- A splash guard round four ultrasonic heads that throw up fountains of disinfectant. Air must cross the fountains inside it and leave upward with the mist.
- Datum: the common axis of heads and outlet, and the basin's floor.
- The heads' necks lie within radius 51. The liquid stands 36 mm deep and must reach the heads freely.
- Two screw posts, tops at 12 mm, at radius 68, opposite each other. Seen from above, the line through them is turned 40° clockwise from square to the line toward the air inlet.
- Air comes from a duct 91 mm to one side and should enter on that side and the opposite one.
- Above, a round hood begins at 79 mm; its inner radius is 58.
- The outlet pipe has a 52 mm bore; the guard shouldn't be the narrower passage.
- Constant wetting, no load. 1,000 needed yearly.

A plain sleeve keeps the fountains in and guides the mist up. Moulded in polypropylene it stands the constant wetting, and a wall of 2 mm is enough where nothing presses on it.

The outside radius is 58 mm at the foot and falls to 56.4 mm at the top by 1° of draft. The sleeve is 90 mm high, so its top reaches 23 mm into the hood with about 2 mm to spare, and splashes that hit the hood run back into the basin. It stands 12 mm over the floor, so liquid flows in beneath.

Two doors open from the lower edge, 64 mm wide and 50 mm high. About 26 mm of that height is above the liquid, which gives 2 × 60 × 26 = 3,100 mm² for the air, against 2,120 mm² in the pipe. The doors' flanks lean 3° for the mould.

Two flat ears reach the posts. They are turned 40° from square to the doors, so the doors face the air while the screws fall where the posts stand.

CAD program (CadQuery, mm):

```python
"""Baffle. A sleeve round the heads: air comes in by its two doors and leaves with the mist into the hood.
Origin on the common axis at the sleeve's foot, 12 mm over the basin's floor. The ears lie along y; the air inlet lies 40 degrees from x toward y"""

import math
import cadquery as cq

BAFFLE_R = 58
BAFFLE_H = 90
BAFFLE_EAR = 68
BAFFLE_EAR_W = 14
BAFFLE_T = 2
BAFFLE_DOOR = (64, 50)
BAFFLE_TURN = 40  # degrees from x to the line through the doors


def tan(degrees):
    return math.tan(math.radians(degrees))


def baffle_body(depth):
    r = BAFFLE_R - depth
    return (
        cq.Workplane("XZ")
        .polyline([(0, 0), (r, 0), (r - BAFFLE_H * tan(1), BAFFLE_H), (0, BAFFLE_H)])
        .close()
        .revolve(360, (0, 0), (0, 1))
    )


def baffle_doors():
    width, height = BAFFLE_DOOR
    tip = width / 2 - height * tan(3)
    return (
        cq.Workplane("YZ")
        .polyline([(width / 2, 0), (tip, height), (-tip, height), (-width / 2, 0)])
        .close()
        .extrude(BAFFLE_EAR, both=True)
        .rotate((0, 0, 0), (0, 0, 1), BAFFLE_TURN)
    )


ears = cq.Workplane("XY").slot2D(2 * BAFFLE_EAR + BAFFLE_EAR_W, BAFFLE_EAR_W, 90).extrude(BAFFLE_T)
holes = cq.Workplane("XY").pushPoints([(0, -BAFFLE_EAR), (0, BAFFLE_EAR)]).circle(3.8 / 2).extrude(BAFFLE_T)

baffle = (
    baffle_body(0)
    .union(ears)
    .cut(baffle_body(BAFFLE_T))
    .cut(baffle_doors())
    .cut(holes)
)

result = baffle
```
